In a five-pole busway plug, this conductor links the earth jaw to a 16 mm² copper cable; it carries fault current only, and its jaw must touch at least 5 mm before the other four, which are built alike. Measured from the plane where the plug's moulded base and cover meet, its seat in the base is 22 mm deep and 37 x 3.2 mm at the bottom, while the other poles' seats are 14 mm deep and their jaw rivets lie 14 mm down; the cover, 15 mm high, has a 27 x 3.3 mm slot above the seat, and the cable's lug takes an M8 bolt 32 mm above the plane. Two jaw leaves, 25 mm wide, lie on its faces with two 4 mm rivets 12 mm apart, plugging in loads it with an estimated 26 N either way, it must not go into another pole's place, and the yearly need is 3,000.

Earth has to lead, and a wrongly placed blade has to be impossible. The blade is flat 3 mm copper, silvered for its joints. With only 3,000 a year it is laser-cut, as a die would not pay.

The rivet holes lie 22 mm below the joint plane against 14 mm on the other poles, so the earth jaw leads by 8 mm.

Shoulders 36 mm wide and 21.9 mm long fill the seat. In a 14 mm seat they would stand 7.9 mm proud, and the cover could not close. They also carry the plugging force into base and cover: 26 N / (2 x 3.5 x 3 mm) = 1.2 MPa.

The rest is 25 mm wide, like the leaves. The narrowest section, at the 9 mm bolt hole, is (25 - 9) x 3 = 48 mm², three times that of the cable.

The part in CadQuery (millimetres):

```python
"""Earth blade. Its jaw stands further out: earth makes first and breaks last. Its longer shoulders fit no other seat.
z = 0 lies 26 mm below the plane where base and cover meet; the jaw's end points down."""

import cadquery as cq

BASE_H = 26
NOTCH = 14
BLADE_W, BLADE_T, SHOULDER, BLADE_TOP, BOLT_Z = 25, 3, 36, 70, 58
RIVET_Z = 12
RIVET_PITCH = 12
EARTH_LEAD = 8
lead = EARTH_LEAD

foot = RIVET_Z - lead - 8

shoulders = (
    cq.Workplane("XZ", origin=(0, 0, BASE_H - NOTCH - lead))
    .rect(SHOULDER, NOTCH + lead - 0.1, centered=(True, False))
    .extrude(BLADE_T / 2, both=True)
)

holes = (
    cq.Workplane("XZ")
    .moveTo(0, BOLT_Z)
    .circle(9 / 2)
    .pushPoints([(-RIVET_PITCH / 2, RIVET_Z - lead), (RIVET_PITCH / 2, RIVET_Z - lead)])
    .circle(4.1 / 2)
    .extrude(BLADE_T, both=True)
)

result = (
    cq.Workplane("XZ", origin=(0, 0, foot))
    .rect(BLADE_W, BLADE_TOP - foot, centered=(True, False))
    .extrude(BLADE_T / 2, both=True)
    .union(shoulders)
    .edges("|Y")
    .fillet(1)
    .cut(holes)
)
```
